Behind a cabinet's door opening we need something to carry the foam that the door closes on, and for the door's two lock cams to pull against.

Datum is the door's lower corner on the lock side. The door is 573 wide and 892 high, and its upper lock corner is cut at 45 degrees by 264. A 2 mm spacer band lies behind the cabinet's skin, from 3 to 14 mm outside the door's edge; your part lies against it. The foam is 9 mm wide and starts 2 mm inside the door's edge.

The locks sit 40 mm in, at heights of 89 and 584. Their cams are 16 mm wide, reach 46 mm toward the edge, and pull outward with about 200 N each. The hinge edge has its own seal, and foam pads take over 18 mm before it.

There is 18 mm of room below the door and 23 mm beside it. The cabinet is IP54 and powder coated. 300 a year.

The part is a flat band, open toward the hinges. It follows the bottom, the lock side, the slope and the top of the door, and ends 18 mm short of the hinge edge, where the pads begin.

It reaches from 14 mm outside the door's edge to 12 mm inside it. The outer part covers the spacer, to be welded to it. The inner part carries all 9 mm of foam with 1 mm to spare, and gives each cam 18 mm of overlap.

The cam's worst lever from the spacer is 15 mm. Spread over about 46 mm of 2 mm sheet, 200 N gives roughly 100 MPa, which DC01 stands.

Cutting the band in one piece by laser wastes the sheet in its middle, but smaller parts can be nested there. Four separate strips would leave joints under the foam, and each would be a possible leak. It needs no bends.

The lap on the spacer is too narrow for spot welds: it is 11 mm wide, and 2 mm sheet wants about 17 mm, or the welds burst out at the edges. That would reach 20 mm below the door, where there are only 18 mm. So part and spacer are TIG welded to the skin from inside, along their common outer edge: fillets 20 mm long, about every 100 mm and one beside each lock, that take in both edges and stand out by no more than 3 mm. With them the part reaches 17 mm below the door, which leaves 1 mm free. Between the fillets both laps are open to the gap round the door, and water would creep through them into the cabinet. So after coating, a bead of sealant closes that edge all along, no thicker than the welds, and is wiped flat across the laps' two ends, where the foam pads begin.

CAD program (CadQuery, mm):

```python
"""Door rebate, drawn in its place in the cabinet: the door's lower corner on the lock side lies at x = -805, z = 228. z is up, y points out of the cabinet, and the skin's inside lies on y = 173."""

import math
import cadquery as cq

CAB_REAR = -850
CAB_W = 350
CAB_TOP = 1150
SHEET = 2
SLOPE = 275
CAB_INSIDE = CAB_W / 2 - SHEET
DOOR_HINGE_X = -232
DOOR_LOCK_X = -805
DOOR_BOTTOM = 228
DOOR_TOP = 1120
DOOR_MARGIN = 64
REBATE_OUT = 14
REBATE_IN = 12
KNEE = CAB_TOP - SLOPE


def door_outline(out=0.0):
    """As (x, z); the upper corner follows the slope."""
    lock, hinge, bottom, top = DOOR_LOCK_X - out, DOOR_HINGE_X + out, DOOR_BOTTOM - out, DOOR_TOP + out
    slope = KNEE - CAB_REAR - DOOR_MARGIN + out * math.sqrt(2)
    return [(lock, bottom), (hinge, bottom), (hinge, top), (top - slope, top), (lock, lock + slope)]


def door_frame(outer, inner, y, thickness):
    """A band along the door's edge, open on the side of the hinges."""
    opening = (
        cq.Workplane("XZ", origin=(DOOR_HINGE_X - 18, y, 0))
        .rect(200, 2 * CAB_TOP, centered=False)
        .extrude(thickness)
    )
    return (
        cq.Workplane("XZ", origin=(0, y, 0))
        .polyline(door_outline(outer)).close()
        .polyline(door_outline(inner)).close()
        .extrude(thickness)
        .cut(opening)
    )


def make_door_rebate():
    """TIG welded to the skin with its spacer, by short fillets along their outer edge, which is sealed after coating; the locks' cams pull on it."""
    return door_frame(REBATE_OUT, -REBATE_IN, CAB_INSIDE - SHEET, SHEET)


result = make_door_rebate()
```
